- Function: close a servo motor from above, guide its upper bearing, and carry an encoder reader and two circuit boards, one above the other.
- Datum: seating face on the motor housing, z up.
- Motor housing: 74 mm across, with a 62 mm recess 2 mm deep; 2 mm index pin at 33.75 mm radius, 105°, standing 2.5 mm proud.
- Bearing: 21 × 5, underside at z = −1.5; it must slide axially under a spring washer 1 mm high.
- Rotor: its collar, 36 mm across, turns below the bearing with its top at z = −2.
- Coils and their connections: between 21.6 and 28.2 mm radius, up to z = 1.5.
- Leads of 1.6 mm come up at 25.5 mm radius: one near 105°, three between 275° and 315°.
- An encoder ring, 26 mm across, turns with its underside at z = 7; its 14.5 mm sleeve reaches down to the bearing.
- Four M3 clamping screws on a 67.5 mm circle, first at 45°.
- Board posts: M3 studs 5 mm long, on a 66 mm circle at 0°, 90°, 180° and 270°.
- Reader: two M2.5 screws at x = −17.5, y = ±8, reaching 3 mm in.
- A cable climbs the rim at 157.5°.
- 40 a year.

The encoder ring leaves 7 mm of height, so the shield is 6 mm thick at its rim. That takes the 5 mm studs in full. Over the coils it thins to a 3.5 mm web, 1 mm clear of their connections and thick enough for the reader's threads.

It is turned from 6061 bar. The 62 mm spigot and the bearing's bore are cut in one chucking, so that the rotor stays centred. The bore is 21.02 mm, which lets the bearing slide. It is 6 mm deep, for 5 mm of bearing and 1 mm of spring washer. Above it a 1.5 mm lip holds the washer, and its 16.5 mm hole clears the encoder's sleeve by 1 mm.

Two curved slots, 5.5 mm wide and centred on 115° and 295°, let the leads out. A half-round notch in the rim passes the other cable.

CAD program (OpenSCAD, mm):

```openscad
// End shield.

$fn = 96;
FINE = 360; // facets of the large turned faces
eps = 0.01;

CLEAR_3 = 3.4; // clearance hole, ISO 273 medium
DRILL_POINT = 140;
EDGE = 0.5; // lead-in chamfers and broken edges
FINE_EDGE = 0.3;
PILOT_PLAY = 0.01; // H7/h6, off the spigot's diameter
BEARING_PLAY = 0.02; // H7, on the diameter of the bore in which the bearing slides
INDEX_HOLE = 2.4;
INDEX_DEEP = 3;
STACK_D = 74;
TIE_R = 33.75;
TIE_N = 4;
TIE_START = 45;
GAUGE_WAY = 157.5;
GAUGE_WAY_D = 6;
GAUGE_WAY_R = 37;
MOTOR_TURN = 105;
LEAD_R = 25.5;
BALL_OD = 21;
BALL_W = 5;
MOTOR_BOSS_D = 27;
COIL_ROOM = 58.4;
SHIELD_H = 6;
SHIELD_T = 3.5;
SHIELD_SPIGOT_D = 62;
SHIELD_SPIGOT = 1.5;
SHIELD_HOLE = 16.5;
LEAD_SLOTS = [115, 295]; // Hall cable, phase leads
LEAD_SLOT_W = 5.5;
LEAD_SLOT_SWING = 22;
WAVY_H = 1;
READER_SCREW = [-17.5, 8];
STANDOFF_R = 33;
DRIVE_POSTS = [0, 90, 180, 270];

function polar(r, angle) = [r * cos(angle), r * sin(angle)];

function circle_of(r, count, start = 0) =
    [for (k = [0 : count - 1]) polar(r, start + 360 * k / count)];

function xy(p) = [p[0], p[1]];

// The point on the way from one corner to another, a given distance along.
function toward(here, other, distance) =
    here + (other - here) * distance / norm(other - here);

// An outline from corners [r, z] or [r, z, chamfer].
function broken(corners) =
    let (n = len(corners))
    [for (i = [0 : n - 1])
        let (here = corners[i],
             before = corners[(i + n - 1) % n],
             after = corners[(i + 1) % n])
        each len(here) > 2
            ? [for (other = [before, after]) toward(xy(here), xy(other), here[2])]
            : [here]];

// A plain or flat-bottomed hole, down from z = 0.
module sunk(d, depth) {
    translate([0, 0, -depth - eps])
        cylinder(d = d, h = depth + 2 * eps);
}

function point_of(d) = d / 2 / tan(DRILL_POINT / 2);

// A blind hole that ends in the drill's point.
module drilled(d, depth) {
    rotate_extrude()
        polygon([[0, eps], [d / 2, eps], [d / 2, -depth], [0, -depth - point_of(d)]]);
}

module index_hole() {
    drilled(INDEX_HOLE, INDEX_DEEP);
}

module on(z, points) {
    for (p = points)
        translate([p[0], p[1], z])
            children();
}

TIE_HOLES = circle_of(TIE_R, TIE_N, TIE_START);
DRIVE_POST_HOLES = [for (a = DRIVE_POSTS) polar(STANDOFF_R, a)];
READER_HOLES = [for (s = [-1, 1]) [READER_SCREW[0], s * READER_SCREW[1]]];
GAUGE_NOTCH = polar(GAUGE_WAY_R, GAUGE_WAY);
STATOR_INDEX = [polar(TIE_R, MOTOR_TURN)]; // the stator is bonded in with its Hall leads at this pin
SHIELD_SEAT = BALL_W + WAVY_H - SHIELD_SPIGOT;
FLOAT_R = (BALL_OD + BEARING_PLAY) / 2;
SHIELD_SECTION = [
    [FLOAT_R, -SHIELD_SPIGOT, EDGE],
    [MOTOR_BOSS_D / 2, -SHIELD_SPIGOT],
    [MOTOR_BOSS_D / 2, SHIELD_H - SHIELD_T],
    [COIL_ROOM / 2, SHIELD_H - SHIELD_T],
    [COIL_ROOM / 2, -SHIELD_SPIGOT],
    [(SHIELD_SPIGOT_D - PILOT_PLAY) / 2, -SHIELD_SPIGOT, FINE_EDGE],
    [(SHIELD_SPIGOT_D - PILOT_PLAY) / 2, 0],
    [STACK_D / 2, 0, EDGE],
    [STACK_D / 2, SHIELD_H, EDGE],
    [SHIELD_HOLE / 2, SHIELD_H, FINE_EDGE],
    [SHIELD_HOLE / 2, SHIELD_SEAT],
    [FLOAT_R, SHIELD_SEAT]
];

module arc_slot(r, middle, swing, width) {
    polygon(concat(
        [for (a = [-swing : swing]) polar(r + width / 2, middle + a)],
        [for (a = [-swing : swing]) polar(r - width / 2, middle - a)]));
    for (s = [-1, 1])
        rotate(middle + s * swing)
            translate([r, 0])
                circle(d = width);
}

// also carries the encoder's reader and the boards
module shield() {
    difference() {
        rotate_extrude($fn = FINE)
            polygon(broken(SHIELD_SECTION));
        on(SHIELD_H, TIE_HOLES)
            sunk(CLEAR_3, SHIELD_H);
        on(SHIELD_H, DRIVE_POST_HOLES)
            sunk(3, SHIELD_H);
        on(SHIELD_H, READER_HOLES)
            sunk(2.5, SHIELD_T);
        on(SHIELD_H, [GAUGE_NOTCH])
            sunk(GAUGE_WAY_D, SHIELD_H);
        on(0, STATOR_INDEX)
            rotate([180, 0, 0])
                index_hole();
        translate([0, 0, SHIELD_H - SHIELD_T - eps])
            linear_extrude(height = SHIELD_T + 2 * eps)
                for (angle = LEAD_SLOTS)
                    arc_slot(LEAD_R, angle, LEAD_SLOT_SWING, LEAD_SLOT_W);
    }
}

shield();
```
